This is one half of a 25 mm piston. It bears in the bore, which is anodised aluminium, carries the seals and puts a sealing strip back on its seat. Lengths run outward from the yoke's end face.

- Yoke: socket 12.2 across and 13 deep, centred 1.2 below the bore axis, with a 3 mm cross pin 6 inside the face.
- Nose: must end at 36, where it lands on a bumper 15 across with 393 N.
- Cup seal: 5.3 long, for an 18 mm root.
- Cushion lip seal: 14.5 outside, 3.4 long, its outer end at 33.8. It is folded in through the nose.
- A 9 mm spear enters up to 31 deep from the nose.
- Sealing strip: 8.8 wide. It arrives with its underside 8.5 above the axis and must be home in the bore wall before the cup seal.

Air to 8 bar, cushion peaks near 19; -30 to +80 °C. 12,000 a year.

Acetal slides well on anodised aluminium and moulds the ramp and pockets in one shot. Land, seal groove and inner recess are then turned in one chucking, so they are concentric and free of parting lines.

The land is 24.75 across. At 80 °C it gains about 0.13 on the bore, which still leaves 0.12. A ramp rises 4.2 over 24.5 mm and has the strip home just before the seal groove, which runs from 26 to 32 with a root of 18.

The well narrows from 10.6 to 10 and is 32 deep, 1 more than the spear needs. The lip seal's recess is 14 across and 3.6 long, behind an 11.4 mouth that keeps it in.

Air always presses this piece onto the yoke, so a 12 mm tenon and a pin in a 3.1 hole are enough. Ribs between hub and shell keep the walls even. Notches 3 wide in the nose let air past the bumper at the start.

The model, in CadQuery:

```python
"""Piston end."""

import math
import cadquery as cq

BORE = 25
DEAD_LENGTH = 200
SLIP = 0.1
CAP_T = 23
SPIGOT_L = 7
BUMPER_T = 2
COLLAR_T = 1.5
YOKE_L = 61
WAY_W = 9.8
WAY_FLOOR = 6.3
TENON_D = 12
TENON_CORE = 7
TENON_Z = -1.2
TENON_L = 12
PIN_D = 3
PIN_X = 24.5
PISTON_HALF = DEAD_LENGTH / 2 - CAP_T - SPIGOT_L - COLLAR_T - BUMPER_T
END_L = PISTON_HALF - YOKE_L / 2
LAND_D, LAND_X, WAIST_D = BORE - 0.25, 14, 24  # the acetal land grows by 0.13 at 80 C
CUP_X, CUP_W, CUP_ROOT_D, FLANGE_D, FLANGE_T = 26, 6, 18, 23, 2.5
NOSE_D, MOUTH_D, RECESS_D, RECESS_X, RECESS_W, WELL_D, WELL_X = 16, 11.4, 14, 30.4, 3.6, 10.6, 4
HUB_D, SHELL_D, RIB_ANGLES, RIB_T = 14.8, 20.6, (-20, 45, 90, 135, 200, 270), 2.2
RAMP_L, RAMP_DROP, RAMP_R = 24.5, 4.2, 15
WELL_FOOT_D = 10
MOULD_DRAFT = 0.6


def slope(degrees):
    return math.tan(math.radians(degrees))


def turned(profile):
    """A solid about the x axis from (x, radius) points."""
    return cq.Workplane("XY").polyline(profile).close().revolve(360, (0, 0, 0), (1, 0, 0))


def piston_end_rooms():
    """What the mould's rear core leaves free: the strip's ramp, and the pockets between the hub and the bearing shell."""
    tilt = math.degrees(math.atan2(RAMP_DROP, RAMP_L))
    channel = (
        cq.Workplane("YZ")
        .center(0, BORE / 2)
        .rect(WAY_W, BORE - 2 * WAY_FLOOR)
        .extrude(RAMP_L + 0.8, taper=MOULD_DRAFT)
    )
    ramp = (
        cq.Workplane("YZ")
        .circle(RAMP_R)
        .extrude(1.5 * RAMP_L, both=True)
        .translate((0, 0, -RAMP_R))
        .rotate((0, 0, 0), (0, 1, 0), -tilt)
        .translate((RAMP_L, 0, LAND_D / 2))
    )
    ribs = [
        cq.Location((0, 0, 0), (0, 0, 1), angle) * cq.Location((BORE / 2, 0, 0))
        for angle in RIB_ANGLES
    ]
    pockets = (
        cq.Sketch()
        .circle(SHELL_D / 2)
        .push([(0, BORE / 2)])
        .rect(WAY_W, BORE - 2 * WAY_FLOOR)
        .reset()
        .circle(HUB_D / 2, mode="s")
        .push(ribs)
        .rect(BORE, RIB_T, mode="s")
        .reset()
        .clean()
        .vertices()
        .fillet(0.8)
        .reset()
    )
    return channel.cut(ramp).union(
        cq.Workplane("YZ").placeSketch(pockets).extrude(CUP_X - FLANGE_T, taper=MOULD_DRAFT)
    )


def piston_tenon():
    tenon = cq.Solid.makeCone(
        TENON_D / 2, TENON_D / 2 - TENON_L * slope(MOULD_DRAFT), TENON_L,
        pnt=cq.Vector(0, 0, TENON_Z), dir=cq.Vector(-1, 0, 0),
    )
    depth = TENON_L + 1
    core = cq.Solid.makeCone(
        TENON_CORE / 2, TENON_CORE / 2 - depth * slope(MOULD_DRAFT), depth,
        pnt=cq.Vector(-TENON_L, 0, TENON_Z), dir=cq.Vector(1, 0, 0),
    )
    return cq.Workplane(obj=tenon).faces("<X").edges().chamfer(0.6).cut(cq.Workplane(obj=core))


def nose_notches():
    """Let the air past the bumper when the piston starts."""
    return cq.Workplane("XY").box(2, NOSE_D + 2, 3).translate((END_L, 0, 0))


def piston_end_nose():
    flange = CUP_X + CUP_W
    return [(END_L, NOSE_D / 2), (flange + FLANGE_T, NOSE_D / 2 + 1), (flange + FLANGE_T, FLANGE_D / 2 - 1), (flange + 1, FLANGE_D / 2 - SLIP)]


def piston_end_waist():
    return [(LAND_X - 1, WAIST_D / 2 + LAND_X * slope(MOULD_DRAFT)), (0, WAIST_D / 2)]


flange = CUP_X + CUP_W
end = turned([(0, 0), (WELL_X, 0), (WELL_X, WELL_FOOT_D / 2), (RECESS_X, WELL_D / 2), (RECESS_X, RECESS_D / 2), (RECESS_X + RECESS_W, RECESS_D / 2),
              (RECESS_X + RECESS_W, MOUTH_D / 2), (END_L, MOUTH_D / 2), *piston_end_nose(), (flange, FLANGE_D / 2), (flange, CUP_ROOT_D / 2),
              (CUP_X, CUP_ROOT_D / 2), (CUP_X, LAND_D / 2), (LAND_X - 0.5, LAND_D / 2), *piston_end_waist()])
pin_hole = (
    cq.Workplane("XZ", origin=(PIN_X - YOKE_L / 2, 0, TENON_Z))
    .circle((PIN_D + SLIP) / 2)
    .extrude(TENON_D, both=True)
)

result = (
    end.cut(piston_end_rooms())
    .union(piston_tenon())
    .cut(nose_notches())
    .cut(pin_hole)
)
```
